A conveyor section stands on a turntable, so that a trolley can be turned half round. Two of these parts carry the section's frame above the table plate, one on each side of the centre.

Measured from the turning axis:
- Each part stands under a frame bar, a 50.8 mm square tube that runs crosswise with its centre at 230 mm. The bar is 859 mm long.
- The table plate is a disc of 610 mm diameter. Its top is 152.4 mm below the bar.
- Screw heads on the plate leave a free strip between 121 and 261 mm from the centre line.
- The trolley's runways cross the frame at the middle and at 325 mm to either side.
- Two chains carry the trolley over the section, at 405 mm to either side of the middle. They hold its castors 6 mm above the runways.
- As a trolley rolls on, one part is pressed down with 10 kN and the other is lifted with 4 kN.

The parts are welded in place and painted. 200 a year.

Each part fills a gap of 152.4 mm and has to take both pressure and lift. A rectangular tube of 50.8 x 152.4 x 4.76 mm, set on edge, fills the gap exactly. It is as wide as the bar above, so both sides can be welded along the joint. Its outer side stays nearly 6 mm clear of the screw heads.

The length is 650 mm, so each end lies under the centre of an outer runway. The plate supports only the middle 400 mm, and each end overhangs by about 125 mm. The chains run another 80 mm further out, above the free ends of the bar. If half of the 10 kN comes down under one chain, 205 mm from the plate's edge, the moment is 1.0 kN m. With a section modulus of 65 cm³ the stress is 16 MPa, which is still low.

The lift of 4 kN is small for such long welds: groove welds along the tube's rounded corners, below against the flat plate, and above, where the sides are flush, against the rounded corners of the bar. S235 is enough and welds easily. The tube is sawn square and needs no other work.

CAD program (CadQuery, mm):

```python
"""Table stool, drawn about its own middle: its length lies along z and its height along y. The tube's rounded corners aren't drawn."""

import cadquery as cq

POST = 50.8
CASTORS = [(-740, 0), (740, 0), (0, -325), (0, 325)]
RUNWAYS_Y = sorted({y for _, y in CASTORS})
TABLE_WALL = 4.76
STOOL_H = 152.4

w = POST
h = STOOL_H
wall = TABLE_WALL
length = 2 * RUNWAYS_Y[2]

result = (
    cq.Workplane("XY")
    .rect(w, h)
    .rect(w - 2 * wall, h - 2 * wall)
    .extrude(length / 2, both=True)
)
```
